- A depth camera looks forward out of a small housing on top of a cleaning robot. This part covers its opening.
- Datum: the middle of the opening.
- Recess in the housing's front: 59 × 19 mm, corners R4.5, about 1.1 mm deep, with a flat floor.
- Opening through that floor: 53 × 13 mm, corners R2.
- The camera needs a clear, undistorted view; people shouldn't see the parts behind.
- Splashes and daily wiping; no load beyond a cleaner's thumb.
- 2,000 a year.

The view has to stay undistorted, so I want a flat pane of even thickness. Cast sheet gives that without a mould, and a laser cuts the outline with clean edges. Acrylic in a dark tint hides the inside. The tint's transmission must be checked with the camera before the grade is fixed.

The pane is 58 × 18 mm with R4 corners. That leaves 0.5 mm all round in the recess, for cutting tolerance and a little glue. It overlaps the opening by 2.5 mm on every side, which is the bonding face.

At 2 mm it spans the 13 mm opening stiffly under a thumb. It stands about 0.9 mm proud of the recess, so a cloth wipes right across its face, and dirt can gather only at the rim.

The part in build123d (millimetres):

```python
"""Pod front window."""

import functools
import math
from build123d import *

PANE = 2
POD_PANES = {"front": (58, 18, 610), "rear": (24, 13, 619)}  # width, height, z


def outline(points):
    """A closed polygon; a third number rounds that corner."""
    if sum(a[0] * b[1] - a[1] * b[0] for a, b in zip(points, points[1:] + points[:1])) < 0:
        points = points[::-1]
    corners = []
    for before, here, after in zip(points[-1:] + points[:-1], points, points[1:] + points[:1]):
        p = Vector(*here[:2])
        if len(here) < 3 or not here[2]:
            corners.append((p, None, p))
            continue
        u, v = (Vector(*before[:2]) - p).normalized(), (Vector(*after[:2]) - p).normalized()
        half = math.acos(u.dot(v)) / 2
        reach = here[2] / math.tan(half)
        corners.append((p + u * reach, p + (u + v).normalized() * (here[2] / math.sin(half) - here[2]), p + v * reach))
    edges = []
    for (a, mid, b), (c, _, _) in zip(corners, corners[1:] + corners[:1]):
        if mid is not None:
            edges.append(Edge.make_three_point_arc(a, mid, b))
        if (c - b).length > 1e-6:
            edges.append(Edge.make_line(b, c))
    return Face(Wire(edges))


def plate(u0, u1, v0, v1, radius=0):
    return outline([(u0, v0, radius), (u1, v0, radius), (u1, v1, radius), (u0, v1, radius)])


def pad(width, height, radius=0, centre=(0, 0)):
    return plate(centre[0] - width / 2, centre[0] + width / 2, centre[1] - height / 2, centre[1] + height / 2, radius)


@functools.cache
def make_pane(width, height):
    with BuildPart() as pane:
        extrude(pad(width, height, 4), PANE)
    return pane.part


result = make_pane(*POD_PANES['front'][:2])
```
